Air from a small robot cleaner's fan, about 1.8 L/s, leaves through a window in the rear of its round skirt, and this part fills the window, lets the air out and keeps a child's 5.6 mm finger from the fan. Taking the body's axis and the floor as datum, the skirt has an outer radius of 112.5 mm at z 11, shrinking to 112.0 at z 38, and a 1.8 mm wall; the window is open at z 11, where it is 74.3 mm wide, and tapers to 73.4 mm at its top, z 38.2, with 3 mm corners. Behind the skirt, two channels above z 30 offer room out to 39.7 mm either side of the middle and in to radius 108.4, the lower housing closes the window at z 11, and the maker needs 200,000 a year from a mould without slides.

With no slides, all vents must run parallel to one opening direction, straight to the rear, even where the face curves away. I choose ABS and 55 vents, 11 columns by 5 rows, each 3.8 x 2.6 mm. They open about 510 mm², so the air leaves at 1.8 L/s / 510 mm² = 3.5 m/s, and 2.6 mm stops the finger. Bars of 2.3 and 1.7 mm remain between them.

A flange 1.6 mm thick laps 2.3 to 2.8 mm behind the skirt at the sides and top. It slides up into the two channels, and the lower housing shuts it in, so no screw or clip is needed. The face stands 0.3 mm proud of the skirt. From there to the flange's back the piece would be 4 mm thick and would sink, so I hollow it from behind and leave a face of 1.6 mm.

CAD program (CadQuery, mm):

```python
"""Grille."""

import cadquery as cq

WALL = 1.8  # outer shells
THIN = 1.4  # inner mouldings
DRAFT = 1.0
BODY_R = 112.5
RIM_R = 111.8
TOP = 53
SPLIT = 11  # seam between top shell and chassis
GROOVE_OUT = 102.3
GRILLE_W, GRILLE_PROUD, VENT_W, VENT_PITCH, VENT_COLUMNS = 73, 0.3, 3.8, 6.1, 11
GRILLE_TOP = 38
GRILLE_BACK = 108.5
GRILLE_LAP = 3
GRILLE_T = 1.6
VENT_H, ROW_PITCH, VENT_ROWS = 2.6, 4.3, 5


def disc(d, z0, z1):
    return cq.Workplane("XY", origin=(0, 0, min(z0, z1))).circle(d / 2).extrude(abs(z1 - z0))


def skirt_cone(grow):
    """All that lies inside the skirt's face."""
    return (
        cq.Workplane("XZ")
        .polyline([(0, SPLIT), (BODY_R + grow, SPLIT), (RIM_R + grow, TOP), (0, TOP)])
        .close()
        .revolve(360, (0, 0, 0), (0, 1, 0))
    )


bottom, flange = SPLIT + 0.1, RIM_R - WALL + 0.1
high, middle = GRILLE_TOP - bottom, (GRILLE_TOP + bottom) / 2
back = cq.Plane(origin=(0, 3 - GROOVE_OUT, middle), xDir=(1, 0, 0), normal=(0, -1, 0))

# hollow behind the face
pocket = (
    cq.Workplane(back)
    .placeSketch(cq.Sketch().rect(GRILLE_W - 2 * THIN, high - 2 * THIN).vertices().fillet(1.8))
    .extrude(16, taper=DRAFT)
    .intersect(skirt_cone(GRILLE_PROUD - GRILLE_T))
)

# flange that lies behind the skirt
lap_high = high + GRILLE_LAP
lap = (
    cq.Workplane("XZ", origin=(0, 3 - GROOVE_OUT, bottom - 0.1 + lap_high / 2))
    .rect(GRILLE_W + 2 * GRILLE_LAP, lap_high)
    .extrude(16)
    .intersect(disc(2 * flange, SPLIT - 1, TOP))
)

vents = (
    cq.Workplane(back)
    .rarray(VENT_PITCH, ROW_PITCH, VENT_COLUMNS, VENT_ROWS)
    .rect(VENT_W, VENT_H)
    .extrude(16)
    .edges("|Y")
    .fillet(0.8)
)

grille = (
    cq.Workplane(back)
    .placeSketch(cq.Sketch().rect(GRILLE_W + 0.1, high + 0.1).vertices(">Y").fillet(3))
    .extrude(16, taper=DRAFT)
    .intersect(skirt_cone(GRILLE_PROUD))
    .union(lap)
    .cut(disc(2 * GRILLE_BACK, SPLIT - 1, TOP))
    .cut(pocket)
    .cut(vents)
)

result = grille
```
